A 0.6 kg battery pack, 112 mm wide (x), 70 mm long (y) and 38 mm high, lies on a robot's floor and must stay put through knocks, yet lift out for service. Measure from the pack's centre in plan and from the floor. A 3 mm foam pad lies under the pack and another over it, each to be squeezed to 2 mm. The floor has M3 threads at x ±67.5, y ±25. Leads leave the pack's left end at y -7 to 7, up to 25 mm high. Three circuit boards need places above the pack with 6.5 mm of air under them: 65 x 30, 52 x 28 and 40 x 22 mm. The first has four M2.5 screw holes at 58 x 23 mm, the second four at 46.5 x 23 mm, and the third two, at its left rear and right front, 33 mm apart in x and 16 mm in y. One is needed per robot, 100 a year.

One bent hat can hold the pack down and carry the boards. Its underside is 42 mm above the floor, the pack's 38 plus two pads at 2, so driving four screws home sets the squeeze without any adjusting.

It is 1.5 mm 6061-T4, laser-cut, then bent: feet first, then end tabs, then legs. The legs stand 1.5 mm clear of the pack at each side. Two tabs 30 mm wide hang at front and rear, also 1.5 mm clear, and overlap the pack's top by 13.5 mm, which keeps it from sliding lengthwise.

Each leg is an open arch, 30 mm wide and 32 mm high. The bridge therefore comes straight down over the leads, and no plug has to be threaded through a hole. That leaves two feet 20 mm wide on each side, each with one screw. Ten clinched standoffs in the top carry the three boards.

CAD program (build123d, mm):

```python
"""Battery bridge. Hat that presses the pack between its pads; two tabs keep it lengthwise, and its arches come down over the pack's leads.

Here the pack's centre lies at x = 0, y = -4, and the floor's top at z = 26.5.
"""

from build123d import *

SIDES = (-1, 1)
UP = (0, 0, 1)
DOWN = (0, 0, -1)
FORE = (0, 1, 0)
UNDER = (Align.CENTER, Align.CENTER, Align.MAX)
CLEAR = {2: 2.4, 2.2: 2.5, 2.5: 2.9, 3: 3.4, 4: 4.5}
CLINCH_HOLE = 4.2
WALL_T = 2.5
FLOOR_Z = 24
FLOOR = FLOOR_Z + WALL_T
BATTERY = (112, 70, 38)
BATTERY_Y = -4
PAD_SQUEEZED = 2
BATTERY_Z = FLOOR + PAD_SQUEEZED
BRIDGE_T, BRIDGE_X, BRIDGE_FOOT_X, BRIDGE_ARCH = 1.5, 59, 73, (30, 32)
BRIDGE_Z = BATTERY_Z + BATTERY[2] + PAD_SQUEEZED
DRIVER_AT = (-17, BATTERY_Y - 17)
DRIVER_HOLES = (58, 23)
SPARE_AT = (24, BATTERY_Y + 18)
SPARE_HOLES = (46.5, 23)
ADAPTER_AT = (-29, BATTERY_Y + 18)
ADAPTER_HOLES = [(-16.5, -8), (16.5, 8)]


def at(point, way=UP, x=None):
    return Plane(origin=point, x_dir=x, z_dir=way).location


def grid(centre, spacing):
    return [(centre[0] + i * spacing[0] / 2, centre[1] + j * spacing[1] / 2) for i in SIDES for j in SIDES]


def on_level(points, z, way=UP):
    return [at((x, y, z), way) for x, y in points]


def behind(places, depth):
    """The same axes, entered from the far side of work that is so thick."""
    return [p * Location((0, 0, -depth), (180, 0, 0)) for p in places]


BRIDGE_BOLTS = grid((0, BATTERY_Y), (2 * BRIDGE_FOOT_X - 11, (BATTERY[1] + BRIDGE_ARCH[0]) / 2))
BRIDGE_SCREWS = on_level(BRIDGE_BOLTS, FLOOR + BRIDGE_T)
MODULE_POINTS = grid(DRIVER_AT, DRIVER_HOLES) + grid(SPARE_AT, SPARE_HOLES) + [(ADAPTER_AT[0] + x, ADAPTER_AT[1] + y) for x, y in ADAPTER_HOLES]
MODULE_STANDOFFS = on_level(MODULE_POINTS, BRIDGE_Z)


def outline(*corners):
    """A flat face through corners (u, v), or (u, v, radius) for a rounded one."""
    face = Face(Wire.make_polygon([c[:2] for c in corners]))
    for u, v, radius in (c for c in corners if len(c) == 3):
        face = face.fillet_2d(radius, [face.vertices().sort_by_distance((u, v, 0))[0]])
    return face if face.normal_at().Z > 0 else -face


def bend(centre, axis, start, length, t, angle=90):
    """A bend in sheet t thick, of inside radius t: it lies about `axis` from `centre` on, and turns away from `start`."""
    c, along, out = Vector(centre), Vector(axis).normalized(), Vector(start).normalized()
    section = Face(Wire.make_polygon([c + out * t, c + out * 2 * t, c + out * 2 * t + along * length, c + out * t + along * length]))
    return Solid.revolve(section, angle, Axis(c, along))


def drill(places, d, depth, skip=0):
    with Locations(*[p * Pos(0, 0, -skip) for p in places]):
        Cylinder(d / 2, depth, align=UNDER, mode=Mode.SUBTRACT)


def block(x, y, z, mode=Mode.ADD):
    """A box between two values on each axis."""
    with Locations((min(x), min(y), min(z))):
        Box(abs(x[1] - x[0]), abs(y[1] - y[0]), abs(z[1] - z[0]), align=Align.MIN, mode=mode)


t, half, tab, (arch, arch_h) = BRIDGE_T, BATTERY[1] / 2, 15, BRIDGE_ARCH
y0, y1, root, high, low = BATTERY_Y - half, BATTERY_Y + half, BRIDGE_X - 2 * t, BRIDGE_Z - t, FLOOR + 2 * t
with BuildPart() as bridge:
    with BuildSketch(Plane.YZ.offset(BRIDGE_X - t)):
        with Locations((BATTERY_Y, (high + low) / 2)):
            Rectangle(2 * half, high - low)
        with Locations((BATTERY_Y, FLOOR)):
            RectangleRounded(arch, 2 * arch_h, 6, mode=Mode.SUBTRACT)
    extrude(amount=t)
    for a, b in ((y0, BATTERY_Y - arch / 2), (BATTERY_Y + arch / 2, y1)):
        with BuildSketch(Plane.XY.offset(FLOOR)):
            add(outline((BRIDGE_X + t, a), (BRIDGE_FOOT_X, a, 3), (BRIDGE_FOOT_X, b, 3), (BRIDGE_X + t, b)))
        extrude(amount=t)
        add(bend((BRIDGE_X + t, a, low), FORE, DOWN, b - a, t))
    add(bend((root, y0, high), FORE, UP, 2 * half, t))
    mirror(about=Plane.YZ)
    block((-root, root), (y0, y1), (BRIDGE_Z, BRIDGE_Z + t))
    for e, y in zip(SIDES, (y0, y1)):
        add(bend((-tab, y, high), (1, 0, 0), UP, 2 * tab, t, -90 * e))
        block((-tab, tab), (y + e * t, y + 2 * e * t), (high - 14, high))
    drill(BRIDGE_SCREWS, CLEAR[3], t)
    drill(behind(MODULE_STANDOFFS, 0), CLINCH_HOLE, t)

result = bridge.part
```
